- One of two upright plates, 366 mm apart, that join a lifter's front axle to its hull. x runs rearward from the axle, z up from the ground.
- Axle housing: 86 mm spigot at x 0, z 210; four M10 on a 110 mm circle, at 45°. It pushes up with as much as 21 kN, when a pane is turned side-on.
- Cylinder, on one side only: four M10 bolts pass through on a 60 mm square about x 125, z 210.
- Hull floor: top at z 110, from x 315. Nose floor: underside z 120.
- Rear wall: meets the plate at x 1156, z 110 and x 1226, z 390.
- Hood: rests at z 577 and x -192, bent 92 mm inside. Cross wall behind it: x 315 to 325.
- Mudguard: M8 at x -60 and 20, z 424.
- Control tray: seat at z 450, M6 from above at x 600 and 935.
- A lift pin at x 1175, z 440, with 42 mm keepers, is drawn out sideways across the plate.
- 120 a year, outdoors.

One plate runs from nose to rear wall, so the axle load reaches the hull without a splice. It is laser-cut from 12 mm S355, welded in and painted. The housing bears on 86 x 12 mm: 21 kN gives 20 MPa. Twelve millimetres also leaves 3 mm each side of the M6 threads in the top edge.

Both plates get the cylinder's four 11 mm holes, though only one uses them, so a single blank serves left and right. The front top corner has the hood's 92 mm radius.

Behind the cross wall the edge drops to z 450, where the tray sits. Between x 1000 and 1060 it slopes down to z 390. The lift pin's keeper reaches down to z 419, so the pin passes over with 29 mm to spare. The housing bore is finished after welding, in line with the other plate's, because the two locate the axle.

CAD program (OpenSCAD, mm):

```openscad
// Keel: the plate in side view. The brief's z, up from the ground, is y here; z runs through the thickness.

$fn = 180;
eps = 0.01;

SIDES = [-1, 1];
PITCH = 1;   // M6, coarse
CLEAR = 11;  // M10
WALL_T = 10;
LID_T = 3;
FLOOR_Z = 95;
FLOOR_T = 15;
FLOOR_TOP = FLOOR_Z + FLOOR_T;
BODY_X = 315;
INSIDE_X = BODY_X + WALL_T;
DECK_Z = 580;
UNDER_DECK = DECK_Z - LID_T;
KEEL_T = 12;
KEEL_TOP = 450;
NOSE_X = -192;
NOSE_Z = 120;
NOSE_R = 92;
GUARD = [70, [-33, 100], 125, [-32, 120], 225];
GUARD_TIP = [-197, 392];
GUARD_RISE = 33;
GUARD_TOP = GUARD_TIP[1] + GUARD[0] * sin(GUARD_RISE) + GUARD[1][1] * (1 - cos(GUARD_RISE));
GUARD_SCREWS = [-60, 20];
GUARD_DROP = 22;
PIVOT = [1525, 1155];
LEAN = 14;
COLUMN_W = 95;
TYRE_D = 420;
AXLE_Z = TYRE_D / 2;
HOUSING_D = 86;
HOUSING_PCD = 110;
SHIFT_X = 125;
SHIFT_SCREW = 30;
TRAY_SCREWS = [600, 935];

// The x, at height z, of a line parallel to the rear wall, offset behind the one through PIVOT.
function column_x(z, offset) =
    PIVOT[0] - (PIVOT[1] - z) * tan(LEAN) + offset / cos(LEAN);

BACK_IN = -COLUMN_W - WALL_T;

function unit(v) = v / norm(v);
function xy(c) = [c[0], c[1]];

// The points of a corner at p, rounded to r, between the directions back and on.
function rounded(p, back, on, r) =
    let (
        half = acos(back * on) / 2,
        middle = unit(back + on),
        centre = p + middle * r / sin(half),
        aim = atan2(-middle[1], -middle[0]),
        sweep = (180 - 2 * half) * -sign(cross(back, on)),
        n = ceil($fn * abs(sweep) / 360)
    )
    [for (i = [0:n]) let (a = aim + sweep * (i / n - 0.5)) centre + r * [cos(a), sin(a)]];

// A face through corners [x, y] or [x, y, radius].
module outline(corners) {
    n = len(corners);
    polygon([
        for (i = [0:n - 1])
            let (
                c = corners[i],
                p = xy(c),
                back = unit(xy(corners[(i + n - 1) % n]) - p),
                on = unit(xy(corners[(i + 1) % n]) - p)
            )
            each (len(c) > 2 ? rounded(p, back, on, c[2]) : [p])
    ]);
}

// A hole that goes down from z = 0.
module drill(d, depth) {
    translate([0, 0, -depth])
        cylinder(d = d, h = depth + eps);
}

// Blind tapped hole, with the drilled core three pitches deeper.
module tapped(d, depth) {
    drill(d, depth);
    drill(d - PITCH, depth + 3 * PITCH);
}

module profile() {
    difference() {
        outline([
            [NOSE_X, NOSE_Z], [BODY_X, NOSE_Z], [BODY_X, FLOOR_TOP],
            [column_x(FLOOR_TOP, BACK_IN), FLOOR_TOP],
            [column_x(390, BACK_IN), 390], [1060, 390, 30], [1000, KEEL_TOP, 30],
            [INSIDE_X, KEEL_TOP, 15],
            [INSIDE_X, UNDER_DECK], [NOSE_X, UNDER_DECK, NOSE_R]
        ]);

        translate([0, AXLE_Z]) {
            circle(d = HOUSING_D);
            for (a = [45:90:315])
                rotate(a) translate([HOUSING_PCD / 2, 0]) circle(d = 10);
        }

        for (a = SIDES, b = SIDES)
            translate([SHIFT_X + a * SHIFT_SCREW, AXLE_Z + b * SHIFT_SCREW])
                circle(d = CLEAR);

        for (x = GUARD_SCREWS)
            translate([x, GUARD_TOP - GUARD_DROP]) circle(d = 8);
    }
}

difference() {
    linear_extrude(KEEL_T) profile();

    for (x = TRAY_SCREWS)
        translate([x, KEEL_TOP, KEEL_T / 2])
            rotate([-90, 0, 0]) tapped(6, 14);
}
```
